Two small motors in a toy each need a first gear on a knurled 2 mm steel shaft, 200,000 a year in all. Measured inward from the gearbox lid's inner face, the shaft reaches 7 mm, and the gear drives a 38-tooth acetal wheel of module 0.5, 20 degrees, profile shift −0.3, lying from 0.6 to 2.6 mm on an axis 12.5 mm away; from 6.2 mm on, another wheel passes 2.65 mm from the shaft's axis. It runs at 5,900 rpm with 1 mN m, sees 2.7 mN m at stall, and has only grease for company.

At 12.5 mm centres and module 0.5, a 38-tooth wheel leaves 12 teeth. So few would be undercut, so the profile is shifted +0.3, matching the wheel's −0.3 and thickening the roots.

The gear is 4 mm long. That covers the 2 mm wheel's full width with over 1 mm to spare, and still stops short of the second wheel, which its 7.3 mm tip circle would hit.

Acetal is enough: stall puts 2.7 / 3 = 0.9 N on the teeth. The bore is 0.06 mm under the shaft, so the gear is simply pressed on, with a small lead-in at both ends. About 1.5 mm of material remains between bore and tooth root to carry the press fit.

The part in FreeCAD (millimetres):

```python
"""Motor pinion. Z = 0 is its end toward the lid, 0.3 mm inward of the lid's inner face; inward is -Z."""

import math
import FreeCAD as App
import Part
from FreeCAD import Vector


def polar(r, angle):
    return Vector(r * math.cos(math.radians(angle)), r * math.sin(math.radians(angle)), 0)


DC_MOTOR_SHAFT = 2  # shaft diameter, round
MODULE = 0.5
PINION_TEETH = 12
SHIFT = 0.3
BACKLASH = 0.1


def teeth(count, shift, module=MODULE, backlash=BACKLASH):
    """An involute gear's face, 20 degrees, with a tooth on +X."""
    pitch, press = module * count / 2, math.radians(20)
    base, root, tip = pitch * math.cos(press), pitch - module * (1.25 - shift), pitch + module * (1 + shift)

    def involute(r):
        a = math.acos(min(base / r, 1))
        return math.tan(a) - a

    def half(r):
        thickness = module * (math.pi / 2 + 2 * shift * math.tan(press)) - backlash / 2
        return math.degrees(thickness / (2 * pitch) + involute(pitch) - involute(r))

    radii, edges = (root, (max(base, root) + tip) / 2, tip), []
    for k in range(count):
        at = 360 * k / count
        rise = [polar(r, at - half(r)) for r in radii]
        fall = [polar(r, at + half(r)) for r in reversed(radii)]
        edges += [
            Part.Arc(*rise).toShape(),
            Part.LineSegment(rise[-1], fall[0]).toShape(),
            Part.Arc(*fall).toShape(),
            Part.LineSegment(fall[-1], polar(root, at + 360 / count - half(root))).toShape(),
        ]
    return Part.Face(Part.Wire(edges))


def bore(d, z0, z1):
    """A through hole with a lead-in at both ends."""
    lower = Part.makeCone(d / 2 + 0.2, d / 2, 0.3, Vector(0, 0, z0))
    middle = Part.makeCylinder(d / 2, z1 - z0 - 0.6, Vector(0, 0, z0 + 0.3))
    upper = Part.makeCone(d / 2, d / 2 + 0.2, 0.3, Vector(0, 0, z1 - 0.3))
    return middle.multiFuse([lower, upper])


gear = teeth(PINION_TEETH, SHIFT).extrude(Vector(0, 0, -4))
gear = gear.cut(bore(DC_MOTOR_SHAFT - 0.06, -4, 0))

result = gear
Part.show(result)
```
